- Soft finger of a food gripper: pressure curls it toward its partner at -X, vacuum spreads it. Datum: underside of its metal housing, Z up.
- At the tip: 11.5 mm in, 10 mm out, 110 cycles a minute, on air from -0.6 to +1 bar. Load 180 g pinched, 300 g wrapped.
- Housing bore: an oval of two half circles 2.8 mm apart in Y. Radius 7 mm at Z 0, narrowing at 15° to 5.8 mm, up to a ledge at Z 7; above it 7 mm.
- A flat plug closes that pocket 3.7 mm above the ledge. From it an oval nozzle, its half circles also 2.8 mm apart in Y, reaches down 10 mm, 4.35 mm in radius at the ledge, tapering by 3°.
- It must seal there without glue or extra parts and be pushed in from below.
- Room: 30 mm below the housing, 24 mm wide.
- Touches food; a million cycles wanted. 1,200 a year.

It has to stretch, seal and touch food, so it is food-grade silicone of 50 Shore A, moulded round a core.

Three hollow ribs, 5 mm thick at a 7 mm pitch, have 1 mm flanks that swell and push apart. The 3 mm gripping wall keeps its length, so the finger curls toward it. One wide channel joins the chambers, which lets the core be stretched out through the mouth. Five shallow chevrons give grip, and the tip thins to 4.4 mm.

The neck is 1.8 mm thick in the throat; the nozzle squeezes it by 0.35 mm to seal. It grows to 3 mm at the root, where the bending moment is largest. The collar, 4 mm high and 2.8 mm wide, stands out 1 mm beyond the throat all round, and the plug presses it by 0.3 mm. A 30° lead helps it through the bore.

I estimate 3.8 N at the tip at 1 bar, held straight, so 180 g needs a friction of 0.47. Force and life are still to be tested.

The part in CadQuery (millimetres):

```python
"""Finger."""

import math
import cadquery as cq

HOUSING_L = 16
HOUSING_H = 13.5
OVAL = 2.8
POCKET_R = 7
POCKET_DEPTH = 6.5  # down to the ledge
THROAT_R = 5.8  # at the ledge
FUNNEL_R = 7  # the throat opens downward: it takes the finger's collar in, and then beds its thick root
FUNNEL_ANGLE = 15
FINGER_W = 20
FINGER_T = 16.8
FINGER_L = 26.5
CREST_X = HOUSING_L / 2 + 1.5
FACE_X = CREST_X - FINGER_T
STRIP_T = 4.4  # the gripping wall's edge, beside the grooves
FACE_R = 1.2
RIBS = 3
RIB_TOP = -1.5
RIB_T = 5
RIB_PITCH = 7
RIB_R = 2.4
RIB_CORNER_R = 2.8
RIB_BOW = 4.3  # of the back's arc
WAIST_W = 13.2  # the bridges between the ribs
WAIST_X = 4.5
WAIST_R = 3.5
GROOVE_R = 0.9
HEEL_H = 3  # the last bridge runs on behind the tip
HEEL_R = 2
TIP_ROOT_W, TIP_END_W = 18.5, 14.2
TIP_ROOT_T, TIP_MID_T, TIP_END_T = 9.4, 7.6, 4.4
TIP_R = 0.7
TREADS = 5
TREAD_TOP = -4.9
TREAD_PITCH = 4
TREAD_ANGLE = 19
TREAD_W = 0.9
TREAD_DEPTH = 0.7
BASE_WALL = 3
RIB_WALL = 1  # the flanks, which flex
RIM_WALL = 1.5
CHAMBER_R = 4
CHAMBER_EDGE_R = 0.9
CHANNEL_R = 2
TIP_ROOM = (2.6, 7, 4.5)  # end of the cavity: thick, wide, and short of the tip
WAIST_WALL = 1.5
MOUTH_R = 4
ROOT_FILLET = 0.8  # where the root meets the first rib
NECK_FILLET = 0.5  # under the collar
NECK_DRAW = 0.3  # the neck is so much shorter than its seat, so the collar draws its cone into the funnel
COLLAR_R = POCKET_R - 0.2
COLLAR_T = 4  # higher than it is wide, and backed by the nozzle, so that it cannot roll off the ledge when wet
COLLAR_LEAD = 0.8  # a cone on its rim leads it through the throat
COLLAR_ANGLE = 30  # of that cone, and of the one in its mouth
LEDGE_Z = HOUSING_H - POCKET_DEPTH
FUNNEL_H = (FUNNEL_R - THROAT_R) / math.tan(math.radians(FUNNEL_ANGLE))
RIB_LEVELS = [RIB_TOP - RIB_T / 2 - k * RIB_PITCH for k in range(RIBS)]
RIB_BOTTOM = RIB_LEVELS[-1] - RIB_T / 2


def tan(degrees):
    return math.tan(math.radians(degrees))


def oval(radius, start, end, angle=0):
    """An oval of that radius at the height start, which narrows by the angle toward the height end."""
    return (
        cq.Workplane("XY", origin=(0, 0, start))
        .slot2D(OVAL + 2 * radius, 2 * radius, 90)
        .extrude(end - start, taper=angle)
    )


def rib_slab(front, thickness, corner_r, edge_r, inset=0):
    """A rib, seen from above: flat at the gripping side, bowed at the back."""
    half, radius = FINGER_W / 2 - inset, (FINGER_W**2 / 4 + RIB_BOW**2) / (2 * RIB_BOW) - inset
    corner = CREST_X - inset - radius + math.sqrt(radius**2 - half**2)
    return (
        cq.Workplane("XY", origin=(0, 0, -thickness / 2))
        .moveTo(corner, half)
        .lineTo(front, half)
        .lineTo(front, -half)
        .lineTo(corner, -half)
        .threePointArc((CREST_X - inset, 0), (corner, half))
        .close()
        .extrude(thickness)
        .edges("|Z")
        .fillet(corner_r)
        .faces("|Z")
        .edges()
        .fillet(edge_r)
    )


def finger_room():
    """The air space: the mouth, a chamber in each rib, the channel between them and the hollow tip."""
    front, chamber_t, top = FACE_X + BASE_WALL, RIB_T - 2 * RIB_WALL, LEDGE_Z + COLLAR_T
    channel_t, channel_w = WAIST_X - WAIST_WALL - front, WAIST_W - 2 * WAIST_WALL
    chamber = rib_slab(front, chamber_t, CHAMBER_R, CHAMBER_EDGE_R, RIM_WALL)
    channel = cq.Sketch().rect(channel_t, channel_w).vertices().fillet(CHANNEL_R)
    end = cq.Sketch().rect(TIP_ROOM[0], TIP_ROOM[1]).vertices().fillet(CHANNEL_R / 2)
    last = RIB_LEVELS[-1] - chamber_t / 2
    origin = (front + channel_t / 2, 0, last)
    end_place = cq.Location(cq.Vector((TIP_ROOM[0] - channel_t) / 2, 0, TIP_ROOM[2] - FINGER_L - last))

    room = cq.Workplane("XY", origin=origin).placeSketch(channel).extrude(RIB_LEVELS[0] - last)
    room = room.union(cq.Workplane("XY", origin=origin).placeSketch(channel, end.moved(end_place)).loft())
    for z in RIB_LEVELS:
        room = room.union(chamber.translate((0, 0, z)))
    room = room.union(oval(MOUTH_R, top, RIB_LEVELS[0]))
    # leads the nozzle in, and gives the clamped collar room to swell
    return room.union(oval(THROAT_R, top, top - (THROAT_R - MOUTH_R) / tan(COLLAR_ANGLE), COLLAR_ANGLE))


def finger_back():
    """The ribs, the bridges between them and the heel, from the gripping wall outward."""
    rib = rib_slab(-FINGER_T, RIB_T, RIB_CORNER_R, RIB_R)
    back = (
        cq.Workplane("XY", origin=(WAIST_X - FINGER_T / 2, 0, RIB_LEVELS[0]))
        .rect(FINGER_T, WAIST_W)
        .extrude(RIB_BOTTOM - HEEL_H - RIB_LEVELS[0])
        .edges("|Z")
        .fillet(WAIST_R)
        .faces("<Z")
        .edges()
        .fillet(HEEL_R)
    )
    for z in RIB_LEVELS:
        back = back.union(rib.translate((0, 0, z)))
    flanks = back.faces("|Z").filter(lambda f: RIB_LEVELS[-1] < f.Center().z < RIB_LEVELS[0])
    grooves = [e for face in flanks.vals() for e in face.innerWires()[0].Edges()]
    back = back.newObject(grooves).fillet(GROOVE_R)
    front = (
        cq.Workplane("YZ", origin=(FACE_X + STRIP_T, 0, 0))
        .rect(4 * FINGER_L, 4 * FINGER_L)
        .extrude(-FINGER_T)
    )
    return back.cut(front)


def finger_tip():
    """A blunt wedge that narrows toward its end."""
    top = RIB_LEVELS[-1]
    width = (
        cq.Workplane("YZ", origin=(-FINGER_T, 0, 0))
        .polyline([
            (-TIP_END_W / 2, -FINGER_L),
            (TIP_END_W / 2, -FINGER_L),
            (TIP_ROOT_W / 2, top),
            (-TIP_ROOT_W / 2, top),
        ])
        .close()
        .extrude(2 * FINGER_T)
    )
    return (
        cq.Workplane("XZ", origin=(0, FINGER_W / 2, 0))
        .moveTo(FACE_X + TIP_ROOT_T, top)
        .lineTo(FACE_X, top)
        .lineTo(FACE_X, -FINGER_L)
        .lineTo(FACE_X + TIP_END_T, -FINGER_L)
        .threePointArc((FACE_X + TIP_MID_T, (RIB_BOTTOM - FINGER_L) / 2), (FACE_X + TIP_ROOT_T, top))
        .close()
        .extrude(FINGER_W)
        .intersect(width)
        .edges("not >Z")
        .fillet(TIP_R)
    )


def finger_neck():
    """A cone that is thickest where it leaves the housing, and the collar that holds it in."""
    land = LEDGE_Z + COLLAR_T - COLLAR_LEAD
    neck = (
        oval(FUNNEL_R, NECK_DRAW, NECK_DRAW + FUNNEL_H, FUNNEL_ANGLE)
        .union(oval(THROAT_R, NECK_DRAW, LEDGE_Z))
        .union(oval(COLLAR_R, LEDGE_Z, land))
        .union(oval(COLLAR_R, land, land + COLLAR_LEAD, COLLAR_ANGLE))
    )
    underside = neck.faces("|Z").filter(lambda f: abs(f.Center().z - LEDGE_Z) < 0.01).val()
    return neck.newObject(underside.innerWires()[0].Edges()).fillet(NECK_FILLET)


def finger_skin():
    """The finger's outside, as the two halves of its mould shape it."""
    skin = (
        cq.Workplane("YZ", origin=(FACE_X, 0, (RIB_TOP + RIB_BOTTOM) / 2))
        .rect(FINGER_W, RIB_TOP - RIB_BOTTOM)
        .extrude(STRIP_T)
        .edges("|X")
        .fillet(RIB_R)
        .faces("<X")
        .edges()
        .fillet(FACE_R)
        .union(finger_back())
        .union(finger_tip())
    )
    drop = FINGER_W * tan(TREAD_ANGLE)
    tread = (
        cq.Workplane("YZ", origin=(FACE_X - TREAD_DEPTH, 0, TREAD_TOP + TREAD_W / 2))
        .polyline([
            (0, 0),
            (-FINGER_W, -drop),
            (-FINGER_W, -drop - TREAD_W),
            (0, -TREAD_W),
            (FINGER_W, -drop - TREAD_W),
            (FINGER_W, -drop),
        ])
        .close()
        .extrude(2 * TREAD_DEPTH)
    )
    for k in range(TREADS):
        skin = skin.cut(tread.translate((0, 0, -k * TREAD_PITCH)))
    skin = skin.union(finger_neck()).union(oval(FUNNEL_R, NECK_DRAW, RIB_LEVELS[0]))
    # the root's walls are the only faces that cross z = 0
    return (
        skin.faces()
        .filter(lambda f: f.BoundingBox().zmin < 0 < f.BoundingBox().zmax)
        .edges()
        .filter(lambda e: e.BoundingBox().zmax < RIB_TOP / 2)
        .fillet(ROOT_FILLET)
    )


result = finger_skin().cut(finger_room())
```
